- Cushions the end of a drone's landing skid and keeps hard parts off roofs and paving.
- Skid: a straight tube of phenolic laminate, 18 mm outside and 15 mm inside, ending 245 mm from its middle.
- The nearest leg joint ends 77.5 mm from the skid's middle and reaches 12.5 mm below the skid's axis. It must stay clear of the ground, also in a hard landing.
- Worst landing: 216 N on one sleeve.
- It must not slide off when the drone is dragged.
- Wet ground, grit, sun.
- 800 a year; worn ones get replaced.

This is a wearing part, so it should be cheap and simple: a round foam tube, extruded, cut to length and bonded on the skid.

The bore is 18 mm, the size of the skid. The outside is 38 mm, which gives a 10 mm wall and holds the skid's axis 19 mm up. The leg joint then has 6.5 mm of air under it, so the foam can lose up to two thirds of its wall before metal touches the ground, less whatever the skid bends. That is a good half of it: with 216 N in the sleeve's middle, 95 mm out from the joint, a tube of 2,668 mm⁴ and about 7,000 MPa gives 216 x 95³ / (3 x 7,000 x 2,668) = 3.3 mm. The joint turns as well: 216 x 107.5 = 23,200 N mm about its middle, against some 650,000 N mm per radian from the strut and the skid between the joints, tilts it by 0.036 and lifts the sleeve's middle by 95 x 0.036 = 3.4 mm more. With the load there, the foam would have no room left to squash. So it has to be firm: the load then sits mostly at the sleeve's inner end, close to the joint, where the skid lifts far less.

Length spreads the load. At 145 mm it covers most of the free end and still leaves 22.5 mm to the joint. Over the skid's width, 216 N / (18 x 139) is about 0.09 MPa. The foam grade has to carry that with no more than about 1.5 mm of squash, which a press test will settle. The sleeve is pressed on a skid held by its legs, since the joints turn too, and the leg joint must stay off the plate. The foam must also be closed-cell and stand sunlight, or it soaks up water and crumbles.

Both ends have a 3 mm chamfer outside. Being round, the sleeve can be bonded on in any position.

CAD program (CadQuery, mm):

```python
"""Skid sleeve. x runs along the skid's axis; the origin is the sleeve's middle, 172.5 mm from the skid's middle."""

import cadquery as cq

FOAM_D = 38
FOAM_L = 145
FOAM_EDGE = 3
SKID_D = 18

result = (
    cq.Workplane("YZ")
    .workplane(offset=-FOAM_L / 2)
    .circle(FOAM_D / 2)
    .extrude(FOAM_L)
    .faces("<X or >X")
    .edges()
    .chamfer(FOAM_EDGE)
    .cut(cq.Workplane("YZ").circle(SKID_D / 2).extrude(FOAM_L, both=True))
)
```
